In a painting robot's wrist, this part takes torque from a coupling and turns the first wrist axis through one gear stage. Positions are in mm forward of the end plate's front face.

- Coupling hub from −48 to −29: bore 14, keyway for a 5 × 5 key, clamped as well.
- Lip seal 15 × 30 × 7 from −25.5 to −18.5.
- Bearings: 6902 from −7 to 0, 6001 from 53 to 61. Both come in with the part, from the rear.
- Driven gear: 54 teeth, module 2, 20°, centres 72 apart. Its main half lies from 40 to 51. A sprung second half, from 32 to 40, presses the other flanks with 33 N m.
- Gear torque 79 N m continuous, 142 peak.
- The housing leaves 44 across round the teeth.
- Grease-lubricated, reversing, two shifts a day.
- 150 a year.

Centres of 72 mm with a 54-tooth gear leave 18 teeth, a ratio of 3, so the shaft carries 26 N m.

The main gear half takes load and spring together: (79 + 33) / 0.054 = 2.07 kN on 11 mm of face. With a form factor of 0.31 that bends the teeth at 304 MPa, which calls for case-hardened 16MnCr5. A separate pinion would need its own joint, so teeth and shaft are one piece, turned, hobbed, hardened and ground.

The teeth are 21 mm long, 1 mm past both gear halves at each end. Diameters step up from 14 mm at the coupling to 15 at the seal and bearing and 18 before the teeth. Beyond them a 15 mm shoulder meets the 12 mm front journal. Both journals are ground 0.006 mm over size, so the inner rings sit tight and travel with the shaft.

The keyseat is the weakest section. On its 11 mm core, the peak of 142 / 3 = 47 N m gives about 180 MPa.

The model, in CadQuery:

```python
"""J4 pinion shaft, about z, which points forward; the end plate's front face lies at z = -159."""

import math
import cadquery as cq

KEYS = {5: (3, 2.3)}  # DIN 6885, by width: depth in the shaft, in the hub
SNUG = 0.006

MODULE, BACKLASH = 2, 0.1  # all gears; what a spur gear's teeth are thinned by
WRIST_PINION_TEETH = 18
END_PLATE_FRONT = -159
GEAR_FLOOR = -106
J4_GEAR_SPAN = (-119, -108)
LASH = 8
BEARINGS = {"6001": (12, 28, 8), "6902": (15, 28, 7)}
JOURNAL = {number: bore + SNUG for number, (bore, _, _) in BEARINGS.items()}
INPUT_END = -207
INPUT_SHOULDER = -187
INPUT_D = 14
COUPLING_GRIP = 19
KEY_WIDTH, KEY_LENGTH = 5, 16
PINION_SPAN = (J4_GEAR_SPAN[0] - LASH - 1, J4_GEAR_SPAN[1] + 1)
TIP_D = MODULE * (WRIST_PINION_TEETH + 2)

# diameter, where it ends, chamfer at its start, chamfer at its end
LANDS = [
    (INPUT_D, INPUT_SHOULDER, 0.5, 0),
    (JOURNAL["6902"], END_PLATE_FRONT, 0.2, 0),
    (BEARINGS["6902"][0] + 3, PINION_SPAN[0], 0.5, 0),
    (TIP_D, PINION_SPAN[1], 0.5, 0.5),
    (BEARINGS["6001"][0] + 3, GEAR_FLOOR, 0, 0.3),
    (JOURNAL["6001"], GEAR_FLOOR + BEARINGS["6001"][2], 0, 0.5),
]


def polar(radius, angle):
    return radius * math.cos(math.radians(angle)), radius * math.sin(math.radians(angle))


def half_section(start, lands):
    """The stepped half section (radius, z), closed along the axis."""
    points = [(0, start)]
    for d, end, low, high in lands:
        r = d / 2
        points += [(r - low, start), (r, start + low)] if low else [(r, start)]
        points += [(r, end - high), (r - high, end)] if high else [(r, end)]
        start = end
    return [*points, (0, start)]


def tooth_gap(teeth, module, backlash, start, end):
    """The gap on +x between two involute teeth, 20 degrees."""
    pitch, pressure = module * teeth / 2, math.radians(20)
    base, root, tip = pitch * math.cos(pressure), pitch - 1.25 * module, pitch + 1.15 * module

    def flank(radius, side):
        roll = math.acos(min(base / radius, 1))
        half = (math.pi * module / 2 + backlash) / (2 * pitch) + math.tan(roll) - roll - math.tan(pressure) + pressure
        return polar(radius, side * math.degrees(half))

    return (
        cq.Workplane("XY", origin=(0, 0, start))
        .moveTo(*flank(root, -1))
        .lineTo(*flank(base, -1))
        .threePointArc(flank((base + pitch) / 2, -1), flank(pitch, -1))
        .threePointArc(flank((pitch + tip) / 2, -1), flank(tip, -1))
        .lineTo(*flank(tip, 1))
        .threePointArc(flank((pitch + tip) / 2, 1), flank(pitch, 1))
        .threePointArc(flank((base + pitch) / 2, 1), flank(base, 1))
        .lineTo(*flank(root, 1))
        .close()
        .extrude(end - start)
    )


shaft = (
    cq.Workplane("XZ")
    .polyline(half_section(INPUT_END, LANDS))
    .close()
    .revolve(360, (0, 0, 0), (0, 1, 0))
)

# teeth, one of them on +x
gap = tooth_gap(WRIST_PINION_TEETH, MODULE, BACKLASH, *PINION_SPAN)
for k in range(WRIST_PINION_TEETH):
    shaft = shaft.cut(gap.rotate((0, 0, 0), (0, 0, 1), (k + 0.5) * 360 / WRIST_PINION_TEETH))

# seat of the parallel key, on the +x side
key_depth = KEYS[KEY_WIDTH][0]
key_floor = cq.Plane(
    origin=(INPUT_D / 2 - key_depth, 0, INPUT_END + COUPLING_GRIP / 2),
    xDir=(0, 0, 1),
    normal=(1, 0, 0),
)
key_seat = cq.Workplane(key_floor).slot2D(KEY_LENGTH, KEY_WIDTH).extrude(key_depth + 1)

result = shaft.cut(key_seat)
```
